The end joint of a prosthetic thumb needs an axle.

- The thumb's first segment is nylon, 16 mm wide, and will be reamed to suit the axle. It turns on it.
- The end segment holds on by two nylon cheeks, inner faces 16.6 mm apart, one on each side. They sit on the axle's ends and are 2.5 mm thick there.
- Each cheek is secured from outside by an M3 × 6 button screw on a washer of 7 × 0.5 mm, in a recess 7.6 mm wide.
- The joint must turn freely with both screws tight, and come apart for service.
- Load: about 160 N across the axle in a hard pinch of 35 N.
- 60 a year.

If the screws clamped the cheeks against the first segment, the joint would jam. The axle therefore has a thick middle, 16.6 mm long, whose shoulders set the cheeks' distance. The 16 mm segment keeps 0.3 mm of play on each side, however tight the screws are.

The ends are necks, 4.8 mm thick and 2.5 mm long, so they finish level with the cheeks' seats and each washer bears on both. An M3 thread inside such a neck leaves 0.9 mm of wall. The middle is 5.9 mm thick, which gives the shoulders 0.55 mm to bear on and spreads the load over the nylon.

The axle is turned from 303 stainless steel, which cuts well and needs no coating. A 2.5 mm hole runs right through and is tapped 7 mm deep from each end. That is more than the 5.5 mm the screws reach, so they cannot bottom before they clamp.

The model, in CadQuery:

```python
"""End axle."""

import cadquery as cq

CHEEK_Y = 8.3
PIVOT_SEAT = 10.8
END_AXLE_D = 5.9
END_AXLE_NECK = 4.8

half = [(END_AXLE_D / 2, CHEEK_Y), (END_AXLE_NECK / 2, CHEEK_Y), (END_AXLE_NECK / 2, PIVOT_SEAT - 0.3), (END_AXLE_NECK / 2 - 0.3, PIVOT_SEAT), (0, PIVOT_SEAT)]
axle = (
    cq.Workplane("XZ")
    .polyline([(r, -z) for r, z in half[::-1]] + half)
    .close()
    .revolve(360, (0, 0, 0), (0, 1, 0))
    .faces(">Z").workplane().cboreHole(2.5, 3, 7)
    .faces("<Z").workplane().hole(3, 7)
)

result = axle
```
